- Closes the gear case of a floor robot's left wheel arm and carries the arm's inboard pivot.
- Datum: pivot axis at the motor's face; x toward the axle, y down, z outboard.
- Case: rim at z = -10.8. Inside, a round of radius 6.4 about the pivot runs into a slot 17.3 wide with end centres at x = 10 and 30. Screw holes for 1.7 mm screws at (-5.5, -7.6) and (41.2, -3).
- Gear pins, 1.2 mm: at (10, 0) to z = -10.8, and at (20, 0) to -11.6. Gear faces at -7.8 and -10.3.
- Axle end, 2.5 mm, at (30, 0) to z = -12.3; gear face at -10.4.
- A spring's hook lies on a 1.8 mm case peg at (0, -11.3), which ends at z = -6.2. It must stay on.
- Robot's wall: z = -12.8, 1.4 thick, with a 5.3 mm cradle on the pivot, and a slot that stops a 3 mm peg at (25, -6).
- Load: 50 N up at the wheel.
- 50,000 a year.

The gears' pins and the axle end in this plate, so it must hold their centres. I mould it in nylon with 30% glass, in two plates parted at the joint face.

The plate is 1.6 mm thick, which leaves 0.4 mm to the robot's wall. Tongues 1.2 mm high fit the case with 0.1 mm of play across the arm and away from the axle. Toward the axle they alone would let the cover slide about 1 mm, so there the gears' pins and the axle's end locate it until its two countersunk screws go in and centre it.

Bosses reach to 0.15 mm from each gear, so they hold the pins and limit end play. The axle runs in a 2.65 mm hole.

An ear carries a 3.2 mm boss out to z = -6.3, just off the end of the spring's peg. The hook cannot pass it.

Outside stand a 5 mm trunnion and the 3 mm stop peg, both 1.8 mm long. With 50 N at the wheel the peg takes about 50 × 30 / 25 = 60 N. Acting 1.1 mm from its root, that is 25 MPa, which the filled nylon carries.

The model, in build123d:

```python
"""Left gear cover."""

import math
from functools import cache
from build123d import *

DRAFT = 1.0
TALL_DRAFT = 0.6  # on deep walls and ribs
CLEAR = {1.6: 1.8, 1.7: 2.0, 2: 2.3, 2.6: 3.0}
BOSS = {1.7: 3.8, 2: 4.4, 2.6: 5.6}
SINK = {1.7: 0.7, 2: 0.85}  # height of a countersunk head
R_BODY = 85
FLOOR_T = 2
Z_BELLY = 6.6
Z_FLOOR = Z_BELLY + FLOOR_T
MODULE = 0.4
PINION_TEETH = 10
GEAR_TEETH = 40
STAGE = MODULE * (PINION_TEETH + GEAR_TEETH) / 2
PINION_W = 3.2
GEAR_W = 2
GEAR_PIN_D, GEAR_PIN_L = 1.2, 10
PLATE = 1.4  # the wall that a motor is screwed to
GEARS_AT = (-7.8, -10.3)
OUTPUT_AT = -10.4
GEAR_PINS_AT = (-10.8, -11.6)
R_GEAR_ROOM = 8.65
ARM_L = 3 * STAGE
CASE_DEPTH = -10.8
COVER_DEPTH = -12.4
CASE_SCREWS = [(-5.5, 7.6), (ARM_L + 11.2, 3)]
TRUNNION_D = 5
STOP_PEG = (25, 6)
STOP_PEG_D = 3
SPRING_LUG = (0.8, 11.3)
SPRING_PEG_D = 1.8
HOOK_ROOM = (-2.3, -6.3)  # the spring's hook lies on a peg between the case's lug and a boss of the cover
AXLE_END_D = 2.5
CUT = Mode.SUBTRACT
UP = (Align.CENTER, Align.CENTER, Align.MIN)


def lean(height, angle=DRAFT):
    return abs(height) * math.tan(math.radians(angle))


def edges_at(part, z):
    return part.edges().filter_by(lambda edge: all(abs((edge @ t).Z - z) < 0.001 for t in (0, 0.5, 1)))


def taper(plan, z0, z1, mode=Mode.ADD, angle=DRAFT, end=0, root=0):
    """Extrudes a plan from z0 to z1, narrowing toward z1; end rounds its edges there, and root blends it into the face that it stands on."""
    pull = (0, 0, math.copysign(1, z1 - z0))
    with BuildPart() as drafted:
        extrude(Pos(0, 0, z0) * plan, amount=abs(z1 - z0), dir=pull)
        draft([face for face in drafted.faces() if abs(face.normal_at().Z) < 0.5], Plane((0, 0, z0), z_dir=pull), angle)
        if end:
            fillet(edges_at(drafted, z1), end)
        if root:
            base = (6 * R_BODY, z0, z0 - pull[2])
            pin(*base)
            fillet(edges_at(drafted, z0).sort_by(SortBy.LENGTH)[:-1], root)
            pin(*base, CUT)
    add(drafted.part, mode=mode)


def oblong(x0, x1, y0, y1, r=0):
    with BuildSketch() as plan:
        with Locations(((x0 + x1) / 2, (y0 + y1) / 2)):
            RectangleRounded(abs(x1 - x0), abs(y1 - y0), r) if r else Rectangle(abs(x1 - x0), abs(y1 - y0))
    return plan.sketch


def block(x0, x1, y0, y1, z0, z1, mode=Mode.ADD, r=0, angle=DRAFT, end=0, root=0):
    """A drafted block or pocket with these sides at z0."""
    taper(oblong(x0, x1, y0, y1, r), z0, z1, mode, angle, end, root)


def brick(x0, x1, y0, y1, z0, z1, mode=Mode.ADD):
    with Locations(((x0 + x1) / 2, (y0 + y1) / 2, (z0 + z1) / 2)):
        Box(abs(x1 - x0), abs(y1 - y0), abs(z1 - z0), mode=mode)


def post(d, z0, z1, mode=Mode.ADD, angle=TALL_DRAFT):
    """A drafted boss or hole that is d across at z1, and wider at z0."""
    radii = d / 2 + lean(z1 - z0, angle), d / 2
    with Locations((0, 0, min(z0, z1))):
        Cone(*(radii if z1 > z0 else radii[::-1]), abs(z1 - z0), align=UP, mode=mode)


def pin(d, z0, z1, mode=Mode.ADD):
    with Locations((0, 0, min(z0, z1))):
        Cylinder(d / 2, abs(z1 - z0), align=UP, mode=mode)


def seat(d, mouth, floor, lead=0.3, mode=CUT):
    """A straight hole with a lead-in."""
    turned((0, floor), (d / 2, floor), (d / 2, mouth + math.copysign(lead, floor - mouth)), (d / 2 + lead, mouth), (0, mouth), mode=mode)


def countersink(size, mouth, floor, mode=CUT):
    r, rim = CLEAR[size] / 2, size / 2 + SINK[size]
    turned((0, floor), (r, floor), (r, mouth + math.copysign(rim - r, floor - mouth)), (rim, mouth), (0, mouth), mode=mode)


def turned(*corners, mode=Mode.ADD, start=0, arc=360, rounds=()):
    """Revolves (r, z) corners about z; rounds lists (corner, radius)."""
    with BuildPart() as ring:
        with BuildSketch(Plane.XZ.rotated((0, 0, start))) as section:
            Polygon(*corners, align=None)
            for corner, r in rounds:
                fillet(section.vertices().sort_by_distance((*corner, 0))[0], r)
        revolve(axis=Axis.Z, revolution_arc=arc)
    add(ring.part, mode=mode)


def hoop(r0, r1, z0, z1, mode=Mode.ADD, start=0, arc=360):
    turned((r0, z0), (r1, z0), (r1, z1), (r0, z1), mode=mode, start=start, arc=arc)


def gear_bosses(places, face, motor_side):
    """Bosses that hold the two gear pins, on the motor's plate or on the wall across from it."""
    for at, gear, end in zip(places, GEARS_AT, GEAR_PINS_AT):
        with Locations(at):
            if motor_side:
                post(3.1, face - PLATE, face + gear + PINION_W + GEAR_W + 0.1)
                seat(GEAR_PIN_D + 0.03, face + gear + PINION_W + GEAR_W + 0.1, face + end + GEAR_PIN_L + 0.05, 0.15)
            else:
                post(3.4, min(face + CASE_DEPTH, Z_FLOOR), face + gear - 0.15)
                seat(GEAR_PIN_D + 0.03, face + gear - 0.15, face + end, 0.15)


ARM_GEARS = [(STAGE, 0), (2 * STAGE, 0)]
SPRING_PEG = (SPRING_LUG[0] + 0.1 - SPRING_PEG_D / 2, SPRING_LUG[1])
R_MOTOR_ROOM = 6.4


@cache
def case_plan(wall):
    with BuildSketch() as plan:
        with Locations((2 * STAGE, 0)):
            SlotCenterToCenter(2 * STAGE, 2 * (R_GEAR_ROOM + wall))
        Circle(R_MOTOR_ROOM + wall)
        if wall:
            with Locations(*CASE_SCREWS):
                Circle(BOSS[1.7] / 2 + 0.2)
        fillet([v for v in plan.vertices() if abs(abs(v.Y) - R_GEAR_ROOM - wall) > 0.01 and abs(v.Y) > 0.01], 0.6)
    return plan.sketch


@cache
def make_right_gear_cover():
    with BuildPart() as cover:
        taper(case_plan(1.2), CASE_DEPTH, COVER_DEPTH)
        with Locations(SPRING_PEG):  # ear and boss that keep the spring's hook on its peg
            block(-1.7, 1.7, -5, 1.7, CASE_DEPTH, COVER_DEPTH, r=1.6)
            post(3.2, CASE_DEPTH, HOOK_ROOM[1])
        with Locations(*CASE_SCREWS):
            countersink(1.7, COVER_DEPTH, CASE_DEPTH)
        hoop(R_MOTOR_ROOM - 1.2, R_MOTOR_ROOM - 0.1, CASE_DEPTH, CASE_DEPTH + 1.2, start=90, arc=180)  # tongues that locate it in the case
        for s in (1, -1):
            brick(STAGE + 1, 2 * STAGE + 2, s * (R_GEAR_ROOM - 1.2), s * (R_GEAR_ROOM - 0.1), CASE_DEPTH, CASE_DEPTH + 1.2)
        gear_bosses(ARM_GEARS, 0, False)
        with Locations((ARM_L, 0)):
            post(5, CASE_DEPTH, OUTPUT_AT - 0.15)
            seat(AXLE_END_D + 0.15, OUTPUT_AT - 0.15, COVER_DEPTH)
        post(TRUNNION_D, COVER_DEPTH, COVER_DEPTH - 1.8)
        with Locations(STOP_PEG):
            pin(STOP_PEG_D, COVER_DEPTH, COVER_DEPTH - 1.8)
    return cover.part


piece = make_right_gear_cover()

with BuildPart() as twin:
    add(piece)
    mirror(about=Plane.XZ, mode=Mode.REPLACE)

result = twin.part
```
